On top of a painted steel bracket, a hand knob tightens the tilt lock of a welding torch. The knob must not grind on the paint, and spatter must not fall into the bracket. Design the part between them.

Datum: the knob's M6 stud, in the bracket's top face; mm.
- Bracket top: x −9 to 9, y −9 to 29.8. Beyond that it goes on only from x −0.5 to 9.
- Open slot to cover: x ±2.25, y 9 to 18.
- M3 thread, 5 deep, at (5,27).
- A slide, bolted to the bracket, rises beyond x 9. The torch clamp moves beyond x −11.5.
- Above: a bronze washer, 14 across, under the knob.

1.5 N m on the knob press down with 1.25 kN and try to turn your part. Yearly need: 300.

A flat plate is enough: 2.5 mm stainless 304, laser-cut and tumbled. It needs no coating that the washer could wear through.

It covers the bracket from x −9 to 9 and from y −9 to 20, which is 2 mm past the slot's end. From there a tongue, 8 mm wide, runs on to y 31.5 and takes the M3 screw. The edge at x 9 is flush with the bracket and meets the slide beside it without a gap. That does no harm: the slide is bolted to the bracket, and the screw's hole lets the plate give way by 0.2 mm.

The stud passes through a 6.6 mm hole and the screw through 3.4 mm. With these two the plate cannot turn with the knob. Even if all 1.5 N m reached it, the screw, 27.5 mm from the stud, would feel only 55 N.

Under the washer, 1.25 kN spread over the ring from 6.6 to 14 mm is 10 MPa. All corners have a 1 mm radius for the hand.

The model, in build123d:

```python
"""Lock plate. Origin: on the bracket's top, in the edge beside the slide; the stud is at x = -9, y = 0, so the brief's x is 9 more."""

from build123d import *

CROSS_Y = 77
TILT_Y = 31
ANGLE_W = 18
ANGLE_Y = (-9, 29.8, CROSS_Y - TILT_Y)
LOCK_X, LOCK_T, LOCK_KNEE, LOCK_SCREW = -ANGLE_W / 2, 2.5, 20, (-4, 27)

front, tail = ANGLE_Y[0], 2 * LOCK_SCREW[0]
with BuildPart() as plate:
    with BuildSketch() as plan:
        Polygon((0, front), (0, LOCK_SCREW[1] + 4.5), (tail, LOCK_SCREW[1] + 4.5), (tail, LOCK_KNEE), (-ANGLE_W, LOCK_KNEE), (-ANGLE_W, front), align=None)
        fillet(plan.vertices(), 1)
        for place, d in (((LOCK_X, 0), 6.6), (LOCK_SCREW, 3.4)):
            with Locations(place):
                Circle(d / 2, mode=Mode.SUBTRACT)
    extrude(amount=LOCK_T)

result = plate.part
```
